- Covers the cables in the corner between a stacker's leg and its mast, on the far side. 60 a year.
- Datum: x from the nose, y outward from the centre plane, z from the floor, in mm.
- Below: the leg's deck, top at z 260.
- Inside: an upright column, outer face at y 510, lower edge at z 500.
- Behind: a bracing plate, front at x 880. Its top edge falls from y 470, z 554 to y 1,011, z 313. Stay under that edge. A fillet weld with 8 mm legs joins its front to the deck.
- In front: the body ends at x 635. Cables must not show from there.
- Fixing: two welded tabs, 10 mm thick and threaded M8, lie against its inner face. One stands on the deck, its thread at x 770, y 1,002, z 280; one is on the column, at x 770, y 532, z 517, and slopes at 24 degrees.
- It carries nothing.
- Fitters lift it off with hand tools.
- People walk past; indoors.

Nothing loads this cover, so 3 mm S235 sheet is enough. It is laser-cut, folded and painted. Fitters grip its cut edges, which are sharp if left square, so these are broken by 0.5 mm at 45 degrees before painting. The model shows this on the flats; the bends' ends are broken to match.

The main face slopes at 24 degrees, parallel to the bracing plate's edge and 6 mm below it. It runs from y 1,005, z 310 up to y 513, which leaves 3 mm to the column at the sheet's outer face and 1.8 mm at its lower corner. Breaking the edges only widens these gaps. Two bends at a 4 mm radius stiffen it and close the open sides: an outer wall folded by 66 degrees to stand upright, and a front wall at x 650. Both stop 1 mm above the deck, and the rear edge stops 1 mm before the bracing plate. Beside the column, the front wall's inner edge is cut upright at y 513, which leaves 3 mm, and at least 1.7 mm in the bend above it. With the main face's full width carried round the bend, this edge would lean in to y 510.1 at its top and leave 0.1 mm, which the folds' tolerance can use up. The cover can be lifted straight off without scraping the paint.

The outer wall's lower rear corner is cut off by 12 x 12 mm at 45 degrees, which leaves 4 mm to the weld at the bracing plate's foot. A square corner would run 6 mm into that weld, and the cover wouldn't seat.

Two 9 mm holes take M8 screws, one low in the outer wall and one near the upper edge, both at x 770. The corner between the two folds stays open, so the brake needs no special tool.

The model, in FreeCAD:

```python
"""Far brace cover, drawn with its main face level.

x runs from the nose. y runs outward down the slope, from 0 at the outer corner (y 1,005, z 310 on the truck), so the main face lies at negative y.
z runs up from the main face's underside.
"""

import math
import FreeCAD as App
import Part
from FreeCAD import Vector

T3 = 3.04
T10 = 9.53
CLEAR = {4: 4.5, 5: 5.5, 6: 6.6, 8: 9, 10: 11, 12: 13.5, 16: 17.5, 20: 22}
EDGE_BREAK = 0.5  # cut edges that a hand meets are ground off at 45 degrees before painting; this model shows it on the flats only
DECK = 260
CHEEK_REAR = 880
BRACE_FRONT, BRACE_OUT, BRACE_LOW, BRACE_SLOPE, SHEET_BEND = 650, 1005, 310, 24, 4
COLUMN_OUT = 510
TAB_SIZE = 40
WELD_CORNER = 12  # cut off the outer wall's lower rear corner, to clear the fillet weld at the bracing plate's foot


def tan(a):
    return math.tan(math.radians(a))


def polar(r, a):
    return Vector(r * math.cos(math.radians(a)), r * math.sin(math.radians(a)), 0)


def shape_of(points):
    """A face from corners."""
    return Part.Face(Part.makePolygon([Vector(*p) for p in points + points[:1]]))


def flat_piece(corners, fold_x=math.inf, fold_y=math.inf):
    """A level piece of sheet with its cut edges broken; the edges at fold_x and fold_y run on into a bend."""
    piece = shape_of([(x, y, 0) for x, y in corners]).extrude(Vector(0, 0, T3))
    edges = []
    for edge in piece.Edges:
        c = edge.CenterOfMass
        if abs(c.z - T3 / 2) > 0.1 and abs(c.x - fold_x) > 1e-3 and abs(c.y - fold_y) > 1e-3:
            edges.append(edge)
    return piece.makeChamfer(EDGE_BREAK, edges)


def hole(d, x, y):
    return Part.makeCylinder(d / 2, T3 + 2, Vector(x, y, -1))


def setback(angle, radius, t):
    """From the outer corner of a bend to where the flat begins."""
    return (radius + t) * tan(abs(angle) / 2)


BRACE_RUN = (BRACE_OUT - COLUMN_OUT - 3) / polar(1, BRACE_SLOPE).x
BRACE_REAR, BRACE_SCREW_X, BRACE_SCREW_Z = CHEEK_REAR - 1, 770, DECK + TAB_SIZE / 2
BRACE_SCREW_RUN = (BRACE_OUT - COLUMN_OUT) / polar(1, BRACE_SLOPE).x - (T3 + T10) * tan(BRACE_SLOPE) - TAB_SIZE / 2

fold = 90 - BRACE_SLOPE
wall_top = setback(90, SHEET_BEND, T3)
front = BRACE_FRONT + wall_top
low = setback(fold, SHEET_BEND, T3)
rise, drop = polar(1, BRACE_SLOPE), BRACE_LOW - DECK - 1


def foot(y):
    """On the front wall's lower edge, y from the outer face."""
    return (BRACE_FRONT - drop * rise.x - y * rise.y, drop * rise.y - y * rise.x)


# main face
main = flat_piece([(front, -BRACE_RUN), (BRACE_REAR, -BRACE_RUN), (BRACE_REAR, -low),
                   (front + 1, -low), (front + 1, -low - 1), (front, -low - 1)],
                  fold_x=front, fold_y=-low)
main = main.cut(hole(CLEAR[8], BRACE_SCREW_X, -BRACE_SCREW_RUN))

# front wall, drawn level and swung down about the outer corner
# its inner edge runs upright beside the column
wall = flat_piece([(BRACE_FRONT - wall_top, -low - 1), (BRACE_FRONT - 9, -low - 1), foot(T3 + 1), foot(BRACE_RUN * rise.x),
                   (BRACE_FRONT - wall_top, -BRACE_RUN + wall_top * tan(BRACE_SLOPE))],
                  fold_x=BRACE_FRONT - wall_top)
wall = wall.rotated(Vector(BRACE_FRONT, 0, T3), Vector(0, 1, 0), -90)

# outer wall, likewise
toe = flat_piece([(front + 1, low), (BRACE_REAR, low), (BRACE_REAR, drop - WELD_CORNER),
                  (BRACE_REAR - WELD_CORNER, drop), (front + 1, drop)],
                 fold_y=low)
toe = toe.cut(hole(CLEAR[8], BRACE_SCREW_X, BRACE_LOW - BRACE_SCREW_Z))
toe = toe.rotated(Vector(0, 0, T3), Vector(1, 0, 0), -fold)

# bends
front_bend = shape_of([(front, -BRACE_RUN, 0), (front, -low - 1, 0), (front, -low - 1, T3), (front, -BRACE_RUN, T3)])
front_bend = front_bend.revolve(Vector(front, 0, -SHEET_BEND), Vector(0, -1, 0), 90)
outer_bend = shape_of([(front + 1, -low, 0), (BRACE_REAR, -low, 0), (BRACE_REAR, -low, T3), (front + 1, -low, T3)])
outer_bend = outer_bend.revolve(Vector(0, -low, -SHEET_BEND), Vector(-1, 0, 0), fold)

# the front wall's inner edge is cut straight in the flat sheet, so it winds round the front bend
neutral = SHEET_BEND + 0.43 * T3
edge_start = math.radians(90) * neutral - wall_top  # from the main face to where the slanting cut begins


def winding_wire(reach):
    """The waste beyond the slanting cut, on a plane across the middle of the bend."""
    def spot(turn, y):
        r = reach / math.cos(math.radians(turn - 45))
        a = math.radians(turn)
        return Vector(front - r * math.sin(a), y, -SHEET_BEND + r * math.cos(a))

    turns = range(0, 97, 6)
    points = [spot(a, -BRACE_RUN + (neutral * math.radians(a) - edge_start) * tan(BRACE_SLOPE)) for a in turns]
    curve = Part.BSplineCurve()
    curve.interpolate(Points=points, Parameters=[float(a) for a in turns])
    rest = Part.makePolygon([points[-1], spot(turns[-1], -BRACE_RUN - 2), spot(turns[0], -BRACE_RUN - 2), points[0]])
    return Part.Wire([curve.toShape()] + rest.Edges)


waste = Part.makeLoft([winding_wire(SHEET_BEND * math.cos(math.radians(45)) - 1), winding_wire(SHEET_BEND + T3 + 1)], True, True)
front_bend = front_bend.cut(waste)

cover = main.multiFuse([front_bend, wall, outer_bend, toe]).removeSplitter()

result = cover
Part.show(result)
```
